Keeps live parts on a circuit board from touching the metal above them in a small servo.

- Datum: the motor's axis, x towards the phase pins.
- Metal to cover: the motor's rear face from x = 5.5 to 8.7, 13.4 mm wide, and the aluminium ring behind it, over the same width, out to x = 10. Both lie in one plane.
- The board's top is 1.2 mm below that plane, and its shunt and switches stand in the gap.
- Three phase pins, 0.8 mm across, pass through at x = 6.5, y = -3, 0 and 3.
- A connector's edge stands at x = 4.25 and must stay free.
- 8.4 V at most; the motor may reach 100 °C before it is switched off.
- No load, but it must stay in place under vibration.
- 20,000 a year.

With 1.2 mm between board and metal, and components in it, the insulation has to be thin. Polyester film of 0.1 mm is ample for 8.4 V and bears the motor's heat. Self-adhesive film, die-cut, needs no other fixing and goes on before the board is soldered.

The sheet is 6 x 14.6 mm and lies from x = 4.6 to 10.6. It covers the motor's face and that width of the ring, with 0.6 mm to spare at each side and beyond the ring, and stays 0.35 clear of the connector. Three 1.2 mm holes leave 0.2 round each pin, enough for sticking it down by hand. The corners are rounded to 1 mm, because a sharp corner of film lifts first.

The part in CadQuery (millimetres):

```python
"""Insulating sheet. Its origin is the middle of the face towards the board, 7.6 mm from the motor's axis towards the phase pins; the face at z = 0.1 sticks to the metal.

The gears serve only to find the motor's axis, MOTOR_X, which like SHEET_X counts from the middle of the servo's case.
"""

import cadquery as cq


class Gear:
    """A spur gear with 20 degree involute teeth."""

    def __init__(self, module, teeth):
        self.module = module
        self.teeth = teeth

    @property
    def pitch_r(self):
        return self.module * self.teeth / 2


def stage(module, pinion, wheel):
    return Gear(module, pinion), Gear(module, wheel)


MOTOR_PINION, WHEEL_1 = stage(0.3, 10, 50)
PINION_3, OUTPUT = stage(0.5, 11, 33)
OUTPUT_X = 9.5
CENTRE_X = OUTPUT_X - OUTPUT.pitch_r - PINION_3.pitch_r
MOTOR_X = CENTRE_X - WHEEL_1.pitch_r - MOTOR_PINION.pitch_r
FOIL_T = 0.1
PHASE_X = 6.5
PHASE_PITCH = 3
PHASES = [(PHASE_X, k * PHASE_PITCH) for k in (-1, 0, 1)]
SHEET_X, SHEET_L, SHEET_W, SHEET_R, SHEET_HOLE = -2.9, 6, 14.6, 1, 1.2
SHEET_HOLES = [(MOTOR_X + x - SHEET_X, y) for x, y in PHASES]

sheet = (
    cq.Workplane("XY")
    .rect(SHEET_L, SHEET_W)
    .extrude(FOIL_T)
    .edges("|Z")
    .fillet(SHEET_R)
    .faces(">Z")
    .workplane(origin=(0, 0, FOIL_T))
    .pushPoints(SHEET_HOLES)
    .hole(SHEET_HOLE)
)

result = sheet
```
